The legs of a toy figure hang from its torso by a single pin at the waist. The pin joins two beams that lie face to face, and one turns on the other.

- Each beam is 10 mm thick. Its hole has a 7.3 mm bore, and at both faces an 8 mm mouth, 0.85 mm deep. A 45° step leads from the mouth to the bore, which it reaches 1.14 mm from the face. The bore has a straight land 2.3 to 3.9 mm from each face.
- The holes are in line, and the beams touch.
- Measured from the joint between them, there is room for 11 mm each way.
- A child of eight pushes it in without tools, with no more than 30 N.
- It stays in both beams under a 30 N tug.
- The waist turns endlessly by hand, without rattle, and holds its angle while the figure spins.
- It is taken apart and rebuilt many times.
- Quantity: 50,000 a year.

Friction alone can't promise 30 N, so the pin needs a catch, and the holes offer one: the step where each bore opens into its far mouth, 8.86 to 9.15 mm from the joint. The pin reaches 9.9 mm each way, and its barbs, 8.2 mm across, snap behind that step. A 30° lead eases them in. I expect about 25 N to push it in and 40 N to pull it out; both are to be tested.

To pass the bore, each end must close up. The pin is hollow and split into two fingers, rooted only 1.1 mm from the joint, so they are long and bend easily. Pads 0.15 mm proud of the bore press on the far land, which takes up the rattle and holds the angle. A 7.8 mm collar in the middle sits in the two mouths that meet there.

Acetal suits it, since it springs back after many uses and slides well. The splits at both ends lie in one plane, so the pin is moulded lying down and parted along them. The barbs then draw freely, and two slides core it.

CAD program (build123d, mm):

```python
"""Joint pin. Its fingers' barbs snap behind the step of each hole's far mouth."""

from functools import cache
from math import radians, tan
from build123d import *

PITCH = 10
HALF = PITCH / 2
MOUTH_D = 8
MOUTH_DRAFT = 3
BORE_D = 7.3
PEG_D, PEG_L, PEG_HOLLOW = 7.2, 4.8, 5  # the shank slides in the bore
COLLAR_D, COLLAR_H, COLLAR_RUN = 7.8, 0.7, 0.4
PRELOAD = 0.15  # each finger's pad stands so far outside the bore, and is drawn free
PAD_R, PAD_AT, PAD_L, PAD_RAMP, PAD_LEAD = 3.55, 3.2, 0.4, 0.8, 9
SPLIT_W, SPLIT_ROOT, SPLIT_DRAFT = 1.8, 0.4, 2
LONG_PAD_AT, LONG_SPLIT = 7.3, 6.2  # the split's root lies LONG_SPLIT behind the pads, so that the fingers are long and soft
LEAD = 0.3  # lead-in chamfer
FINE_DRAFT = 0.55
JOINT_PIN_END = 9.9
BARB, BARB_AT, BARB_LEAD = 0.45, 8.85, 30  # in with 25 N, out with 40 N
LONG_ROOT = LONG_PAD_AT - LONG_SPLIT


def slope(angle):
    return tan(radians(angle))


def turned(points):
    """An outline of (radius, z) points turned about z."""
    with BuildPart() as body:
        with BuildSketch(Plane.XZ):
            with BuildLine():
                Polyline(*points, close=True)
            make_face()
        revolve(axis=Axis.Z)
    return body.part


def shank(length, slim=0, draft=0):
    """Collar and shank of a peg as (radius, height) points."""
    r, foot = PEG_D / 2 - slim, COLLAR_H + COLLAR_RUN
    return [(0, 0), (COLLAR_D / 2, 0), (COLLAR_D / 2 - COLLAR_H * slope(MOUTH_DRAFT), COLLAR_H), (r, foot), (r - (length - foot) * slope(draft), length)]


@cache
def pads(at, preload=PRELOAD, slim=0):
    """A peg's tip: two pads, toward +y and -y, each with a ramp behind and a long lead-in."""
    r, tip = PAD_R - slim, at + PEG_L - PAD_AT
    out, nose = BORE_D / 2 + preload - r, r - (tip - LEAD - at - PAD_L) * slope(PAD_LEAD)
    with BuildPart() as pair:
        with GridLocations(0, 2 * out, 1, 2):
            add(turned([(0, at - 2 * PAD_RAMP), (r - 2 * out, at - 2 * PAD_RAMP), (r, at), (r, at + PAD_L), (nose, tip - LEAD), (nose - LEAD, tip), (0, tip)]))
    return pair.part


@cache
def core_pin(length=PEG_L, root=SPLIT_ROOT, foot=0):
    """The hollow of a peg, from its tip down to foot, with the split between its fingers unless root is None."""
    r = PEG_HOLLOW / 2
    with BuildPart() as hollow:
        add(turned([(0, foot), (r - (length - foot) * slope(FINE_DRAFT), foot), (r, length), (0, length)]))
        if root is not None:
            w, knee = SPLIT_W / 2, root + SPLIT_W / 2
            tip = w + (length - knee) * slope(SPLIT_DRAFT)
            with BuildSketch(Plane.YZ):
                with BuildLine():
                    ThreePointArc((-w, knee), (0, root), (w, knee))
                    Polyline((w, knee), (tip, length), (-tip, length), (-w, knee))
                make_face()
            extrude(amount=MOUTH_D / 2 + LEAD, both=True)
    return hollow.part


r, end = PEG_D / 2, JOINT_PIN_END
crest = BORE_D / 2 + BARB
crest_at = BARB_AT + crest - r
with BuildPart() as pin:
    add(turned([*shank(BARB_AT), (crest, crest_at), (crest - (end - crest_at) * slope(BARB_LEAD), end), (0, end)]))
    # each barb runs out toward the split, so that it passes the bore when its finger bends in
    with BuildSketch(Plane.XY.offset(BARB_AT)):
        Circle(HALF)
        SlotOverall(2 * crest + 0.04, PEG_D + 0.04, rotation=90, mode=Mode.SUBTRACT)
    extrude(amount=end - BARB_AT, mode=Mode.SUBTRACT)
    add(pads(LONG_PAD_AT))
    add(core_pin(end, LONG_ROOT), mode=Mode.SUBTRACT)
    mirror(about=Plane.XY)

result = pin.part
```
